This link makes a prosthetic finger's end joint bend when its knuckle bends. A hand has two of this length: 1000 a year.

Side view of the straight finger, from the knuckle axis, x to the back and z to the tip, in mm:
- fixed pin, 2 across, at x 2.8, z 5;
- pin in the fingertip piece, 2 across, at x −4.2, z 33.1;
- middle joint at x 0, z 30, with a spring coil of 5.9 outside diameter round it.

The link passes the coil on its palm side. It runs in slots 2.3 wide in both neighbours and turns on both pins. The knuckle turns 90° and the middle joint 102°.

The limit load is 32 N pushing the finger back, 30 from the middle joint; near the tip it can act 8 farther out. The link's line of pull passes about 3.3 from that joint, so it carries about 290 N in tension. Greased pins, dry rooms.

The coil stands almost in the link's way. The straight line between the pins passes 3.3 mm from the joint and the coil reaches 2.95 mm, so the link has to bow round it. That bow adds bending to the pull, and it sets the material.

The inner edge is an arc 3.2 mm from the joint, 0.25 mm clear of the coil. The neck there is 3.4 mm wide and 2 mm thick. Its middle lies 1.6 mm off the line of pull, so 290 N gives about 43 MPa of tension and, in a straight bar, 120 MPa of bending. The tight arc raises the bending at the inner edge by about 30%, to 155 MPa, so some 200 MPa act there together. The same push 8 mm farther out gives about 250 MPa, and hard-rolled 301 bears about three times that.

A flat profile in strip suits laser cutting, and needs no tool. The 2 mm thickness leaves 0.15 mm a side in the slots. The eyes have a radius of 2 mm. Their holes are reamed to 2.04 mm after cutting, because a laser edge is too rough for a pivot.

CAD program (build123d, mm):

```python
"""Medium link. As it lies in the straight finger."""

import math
from build123d import *

LENGTHS = {"Short": 26, "Medium": 30, "Long": 34}
LINK_T = 2
RUN_D = 2.04
LINK_BASE, LINK_TOP, LINK_EYE = (2.8, 5), (-4.2, 3.1), 2  # crossed four-bar: the middle joint turns 1.13 times the knuckle
LINK_NECK, LINK_CLEAR = 3.4, 0.25  # beside the spring: 32 N on the fingertip put 250 MPa on its inner edge, a third of what the hard-rolled strip bears
SPRING_DEEP = 0.7
SPRING_R = 2.6
SPRING_OUT = SPRING_R + SPRING_DEEP / 2
CUT = Mode.SUBTRACT


def polar(r, angle, about=(0, 0)):
    return about[0] + r * math.cos(math.radians(angle)), about[1] + r * math.sin(math.radians(angle))


def chain(bends):
    """A face bounded by arcs (start, middle, end) and the straight lines between them."""
    edges = []
    for (a, m, b), following in zip(bends, bends[1:] + bends[:1]):
        if (a - b).length > 1e-5:
            edges.append(Edge.make_three_point_arc(a, m, b))
        if (b - following[0]).length > 1e-5:
            edges.append(Edge.make_line(b, following[0]))
    face = Face(Wire(edges))
    return face if face.normal_at().Z > 0 else -face


def outline(*corners):
    """A face through corners (u, v) or (u, v, radius)."""
    points, bends = [Vector(*c[:2]) for c in corners], []
    for k, (corner, p) in enumerate(zip(corners, points)):
        back, on = (points[k - 1] - p).normalized(), (points[(k + 1) % len(points)] - p).normalized()
        r, half = corner[2] if len(corner) > 2 else 0, math.radians(back.get_angle(on)) / 2
        if r and half < 1.57:
            bends.append((p + back * (r / math.tan(half)), p + (back + on).normalized() * (r / math.sin(half) - r), p + on * (r / math.tan(half))))
        else:
            bends.append((p, p, p))
    return chain(bends)


def belt(*circles):
    """The face inside a belt that runs anticlockwise round circles (u, v, r); it passes inside those with a negative r."""
    ways = [math.atan2(b[1] - a[1], b[0] - a[0]) - math.asin((b[2] - a[2]) / math.dist(a[:2], b[:2])) for a, b in zip(circles, circles[1:] + circles[:1])]
    bends = []
    for k, (u, v, r) in enumerate(circles):
        wrap = (ways[k] - ways[k - 1]) % math.tau if r > 0 else -((ways[k - 1] - ways[k]) % math.tau)
        if r and abs(wrap) > 5:  # the belt runs past this one
            return belt(*circles[:k], *circles[k + 1:])
        bends.append(tuple(Vector(u + r * math.sin(ways[k - 1] + f * wrap), v - r * math.cos(ways[k - 1] + f * wrap)) for f in (0, 0.5, 1)))
    return chain(bends)


def hole(at, along, d, depth, tap=0, tap_depth=0, ream=0, ream_depth=0, countersink=0, flat=False):
    return dict(at=tuple(Vector(at)), along=tuple(Vector(along)), d=d, depth=depth, tap=tap, tap_depth=tap_depth or depth, ream=ream, ream_depth=ream_depth or depth, countersink=countersink, flat=flat)


def bored(h):
    """What a hole takes away: mouth, thread or reamed size, drill and its point."""
    r, wide = h["d"] / 2, (h["tap"] or h["ream"] or h["d"]) / 2
    mouth = max(h["countersink"] / 2, wide)
    full = h["tap_depth"] if h["tap"] else h["ream_depth"]
    steps = [(0, 0), (mouth, 0), (wide, mouth - wide), (wide, full), (r, full), (r, h["depth"]), (0, h["depth"] + (0 if h["flat"] else 0.6 * r))]
    steps = [p for k, p in enumerate(steps) if p not in steps[:k] and (p[0] != r or p[1] != h["depth"] or full < h["depth"] or wide == r or not h["flat"])]
    return Plane(h["at"], z_dir=h["along"]).location * Solid.revolve(Plane.XZ * outline(*steps), 360, Axis.Z)


def across(point, d, width, **more):
    """A hole along y through the point (x, z) of a side view."""
    return hole((point[0], -width / 2, point[1]), (0, 1, 0), d, width + 0.5, **more)


def heading(a, b):
    return math.degrees(math.atan2(a[0] - b[0], b[1] - a[1]))


def link_face(length):
    top, notch = (LINK_TOP[0], length + LINK_TOP[1]), SPRING_OUT + LINK_CLEAR
    return belt((*LINK_BASE, LINK_EYE), (0, length, -notch), (*top, LINK_EYE), (*polar(notch, 180 + heading(LINK_BASE, top), (0, length)), LINK_NECK))


def link_holes(*points):
    return [across(p, 1.9, LINK_T, ream=RUN_D) for p in points]


length = LENGTHS["Medium"]

with BuildPart() as link:
    with BuildSketch(Plane.XZ):
        add(link_face(length))
    extrude(amount=LINK_T / 2, both=True)
    add([bored(h) for h in link_holes(LINK_BASE, (LINK_TOP[0], length + LINK_TOP[1]))], mode=CUT)

result = link.part
```
